On a flight simulator, a large display bowl stands ahead of the cabin. A brace on each side ties the bowl's end to the cabin's side wall.

- It starts on the flat, upright wall, which is aluminium. Take that point as datum.
- It ends on an aluminium knuckle, 60 mm in diameter with a round head. The head's centre is 524 mm forward, 811 mm outward and 760 mm below the datum.
- The load is 5.3 kN, push or pull. That is the inertia of the whole bowl with its roof, 900 kg at 0.6 g, as if one brace took it alone.
- Both joints are permanent. The brace is in view and is painted with the cabin.
- 40 a year, and the same piece should fit left and right.

From wall to knuckle centre is √(524² + 811² + 760²) = 1,229 mm. A strut of that length fails by buckling first, so a round tube is the lightest answer. I take 32 × 3 mm in 6063-T6, which welds to wall and knuckle.

As a pin-ended strut it carries π² × 70,000 × 29,040 / 1,229² = 13 kN, two and a half times the load. The plain stress is only 19 MPa.

The wall end is sawn at 48.7°, so that it lies flat on the wall all round for its weld. The other end is cut square. It stops about 27 mm short of the knuckle's centre, where the tube meets the round surface, and the weld fills what little gap remains. That saves a coped end.

The tube is 1,202 mm long on its centreline. With one mitre and no holes, it has no hand: turned about its axis, it fits either side.

The model, in OpenSCAD:

```openscad
// Lower brace. The tube lies along x: its centreline starts at the datum on the wall, x = 0, and runs toward the knuckle.

$fn = 96;

SKIN = 3;
DOME_X = 570;
GORE = 40;
GORES = [-60, -20, 20, 60];
DOME_END = GORES[3] + GORE / 2;
STAY_TUBE_D = 32;
STAY_TUBE_WALL = 3;
KNUCKLE_D = 60;
KNUCKLE_H = 45;
BRACE = [3360, 3100, 2600];  // the brace's height at the cabin's wall, then its knuckle's radius from the bowl's upright axis, and the knuckle's height
CABIN_HALF = 2250;
STUD_W = 60;
HOOD_STUD = DOME_X - SKIN - STUD_W / 2;

BOWL_END_NORMAL = [cos(DOME_END + 90), sin(DOME_END + 90), 0];

// The left brace's root on the cabin's wall, its knuckle's root on the bowl's end, and its run to the knuckle's ball.
root = [HOOD_STUD, CABIN_HALF, BRACE[0]];
knuckle = [BRACE[1] * cos(DOME_END) + DOME_X, BRACE[1] * sin(DOME_END), BRACE[2]] + BOWL_END_NORMAL * SKIN;
run = knuckle + BOWL_END_NORMAL * KNUCKLE_H - root;

slant = acos(-(BOWL_END_NORMAL * run) / norm(run));
length = norm(run) - (KNUCKLE_D / 2 - (STAY_TUBE_D / 2 - STAY_TUBE_WALL) * cos(slant)) / sin(slant);
start = acos(run[1] / norm(run));

module tube(d, wall, length) {
    linear_extrude(length)
        difference() {
            circle(d = d);
            circle(d = d - 2 * wall);
        }
}

module brace(w, wall) {
    spare = 2 * w;
    intersection() {
        translate([-spare, 0, 0])
            rotate([90, 0, 90])
                tube(w, wall, length + 2 * spare);
        linear_extrude(2 * w, center = true)
            polygon([
                [-w * tan(start), -w],
                [length, -w],
                [length, w],
                [w * tan(start), w]
            ]);
    }
}

brace(STAY_TUBE_D, STAY_TUBE_WALL);
```
